When the power fails, someone turns the valve with this lever; at all other times it is the position pointer. Heights count from the stop ring that it rests on.

- Shaft: 16 mm square with corners at 22 mm diameter, rising 13 mm. Its flats stand at 45° to the pointing direction.
- The shaft's corners have a groove, 21 mm in diameter, from 9.2 to 11.2 mm high.
- The ring has a 3.6 mm hole, 1.6 mm deep, 19 mm from the axis on the pointer's side.
- It must fit in one position only, stay on in use, and pull off by hand so that a spanner can replace it.
- It swings 90°, away from a housing that stands 46 mm from the axis.
- Indoor plant rooms; 10,000 a year.

A lever that must snap on, point one way and pull off again suits one moulding, in glass-filled PA6 for stiffness.

The bore is a 16.2 mm square. Two of its corners are sprung fingers, free over the top 11.4 mm. Their barbs catch 0.4 mm behind the shaft's corners and slope on both sides, so a pull frees them without a tool. The pull-off force is to be tested. A square fits four ways, so a 3 mm peg underneath enters the ring's hole and leaves only one.

The arm is 19 mm wide and ends 66 mm from the axis, long enough to grip and to read from a distance. It is hollow from below, with side walls of 2.6 mm, and the hub is cored too. Round the bore, though, the hub's wall is still 5 to 6 mm thick, so it can sink or hold voids there; the first mouldings are to be cut open and checked. A second, shallower square is cut into the top, turned by 45°.

The part in CadQuery (millimetres):

```python
"""Hand lever. The top of the stop ring is at z = 64, and the arm points to -y."""

import math

import cadquery as cq

LEVER_SQUARE = 16
LEVER_CORNERS = 22
LEVER_Z = 64
LEVER_TOP = 77
LEVER_R, LEVER_W, ARM_L, ARM_W, LEVER_HUB, POCKET_W = 26, 47, 56.5, 19, 26.5, 4
CATCH_Z, CATCH_W, CATCH_D = 73.2, 2, 21  # groove for the lever's barbs
RING_CLIP_Z, PEG_AT = LEVER_Z - 1.6, (0, -19)  # floor of the peg's hole in the stop ring, and the place of the peg that keys the lever
BARB_Z = CATCH_Z + 0.3


def rect(x0, x1, y0, y1, radius=0):
    sketch = cq.Sketch().push([((x0 + x1) / 2, (y0 + y1) / 2)]).rect(x1 - x0, y1 - y0).reset()
    return sketch.vertices().fillet(radius).reset() if radius else sketch


def lean(height, angle):
    """How far a side leaning by angle moves over height."""
    return abs(height) * math.tan(math.radians(angle))


def drafted(sketch, z0, z1, angle=0):
    """The sketch extruded from z0 to z1; its sides lean in by angle on the way."""
    return cq.Workplane("XY", origin=(0, 0, z0)).placeSketch(sketch).extrude(z1 - z0, taper=angle)


def cone(d, z0, z1, angle, at=(0, 0)):
    """A circle of diameter d at z0, drafted to z1."""
    r = d / 2
    return cq.Workplane(
        obj=cq.Solid.makeCone(
            r, r - lean(z1 - z0, angle), abs(z1 - z0), cq.Vector(at[0], at[1], z0), cq.Vector(0, 0, z1 - z0)
        )
    )


def turned(*profile):
    """Points (r, z) revolved about z."""
    return cq.Workplane("XZ").polyline(profile).close().revolve(360, (0, 0, 0), (0, 1, 0))


def turn(body, angle):
    return body.rotate((0, 0, 0), (0, 0, 1), angle)


def lever_square(play, z0, z1, angle):
    half = (LEVER_SQUARE + play) / 2
    square = turn(drafted(rect(-half, half, -half, half), z0, z1, angle), 45)
    return square.intersect(cone(LEVER_CORNERS + play, z0, z1, angle))


def lever_plan(inset=0):
    """The round hub and the arm, with fillets of 12 between them, drawn in by inset."""
    hub, arm, fillet = LEVER_R - inset, ARM_W / 2 - inset, 12 + inset
    x = ARM_W / 2 + 12  # centre of the fillet
    y = -math.sqrt((LEVER_R + 12) ** 2 - x**2)
    hub_x, hub_y = x * hub / (LEVER_R + 12), y * hub / (LEVER_R + 12)
    mid_x, mid_y = x - fillet * math.cos(math.radians(30)), y + fillet / 2
    wire = (
        cq.Workplane("XY")
        .moveTo(hub_x, hub_y)
        .threePointArc((0, hub), (-hub_x, hub_y))
        .threePointArc((-mid_x, mid_y), (-arm, y))
        .lineTo(-arm, -ARM_L)
        .threePointArc((0, -ARM_L - arm), (arm, -ARM_L))
        .lineTo(arm, y)
        .threePointArc((mid_x, mid_y), (hub_x, hub_y))
        .close()
        .val()
    )
    return cq.Sketch().face(wire)


def corner_pocket():
    """One of the four angled pockets around the hub."""
    inner, outer, end = LEVER_HUB / 2, LEVER_HUB / 2 + POCKET_W, 5.4
    wire = (
        cq.Workplane("XY")
        .moveTo(inner, end)
        .lineTo(outer, end)
        .lineTo(outer, outer - 2)
        .tangentArcPoint((outer - 2, outer), relative=False)
        .lineTo(end, outer)
        .lineTo(end, inner)
        .lineTo(inner - 3, inner)
        .tangentArcPoint((inner, inner - 3), relative=False)
        .close()
        .val()
    )
    return cq.Sketch().face(wire)


arm_top, wall = LEVER_TOP - 2, 2.6
core_top = arm_top - wall - 0.5
tip, root, top = CATCH_D / 2 + 0.1, LEVER_CORNERS / 2 + 0.4, CATCH_Z + CATCH_W - 0.5
barb = turned((tip, top), (root, top + 0.8), (root, BARB_Z - 0.5), (tip, BARB_Z + 0.8))  # sloped both ways: the lever pulls off with about 10 N
barb = barb.intersect(drafted(rect(9, 12, -1.1, 1.1), LEVER_Z, LEVER_TOP))

lever = drafted(lever_plan(), LEVER_Z, LEVER_TOP, 0.7)
lever = lever.intersect(drafted(rect(-LEVER_W / 2, LEVER_W / 2, -80, LEVER_W / 2), LEVER_Z, LEVER_TOP, 0.7))
lever = lever.cut(turned((LEVER_R - 0.8, LEVER_TOP), (LEVER_R + 3, arm_top), (80, arm_top - 1), (80, LEVER_TOP)))

# pockets from above
corner = drafted(corner_pocket(), LEVER_TOP, LEVER_Z + wall, 0.7)
side = drafted(rect(17 - 3.8, 17 + 3.8, -3.4, 3.4, 1), LEVER_TOP, LEVER_Z + wall, 0.7)
for a in range(0, 360, 90):
    lever = lever.cut(turn(corner, a)).cut(turn(side, a))
lever = lever.cut(turn(lever_square(0.6, LEVER_TOP, LEVER_Z + wall, 0.7), 45))  # makes a star of the square

# hollow arm and rim from below
hollow = drafted(lever_plan(wall), LEVER_Z, core_top, 1).cut(cone(2 * LEVER_R, LEVER_Z, core_top, -1))
lever = lever.cut(hollow)
for y in (-8, 8):
    core = drafted(rect(19.2, 21.4, y - 2.6, y + 2.6, 0.8), LEVER_Z, core_top, 1)
    for a in range(0, 360, 90):
        lever = lever.cut(turn(core, a))

# the square widens from the barbs to both ends
for z in (LEVER_Z, LEVER_TOP):
    lever = lever.cut(lever_square(0.2 + 2 * lean(z - BARB_Z, 0.6), z, BARB_Z, 0.6))

lever = lever.union(cone(3, LEVER_Z, RING_CLIP_Z + 0.2, 3, PEG_AT))

# two corners of the square are sprung fingers with barbs
slot_z = LEVER_Z + 1.6
grow = lean(LEVER_TOP - slot_z, 0.6)  # the fingers are thicker at the root
finger = drafted(rect(6 - grow, 12.1 + grow, -1.2 - grow, 1.2 + grow), slot_z, LEVER_TOP, 0.6)
slot = drafted(rect(7, 16, -3, 3), LEVER_TOP, slot_z, 0.6).cut(finger)
for a in (0, 180):
    lever = lever.cut(turn(slot, a))
for a in (0, 180):
    lever = lever.union(turn(barb, a))

result = lever
```
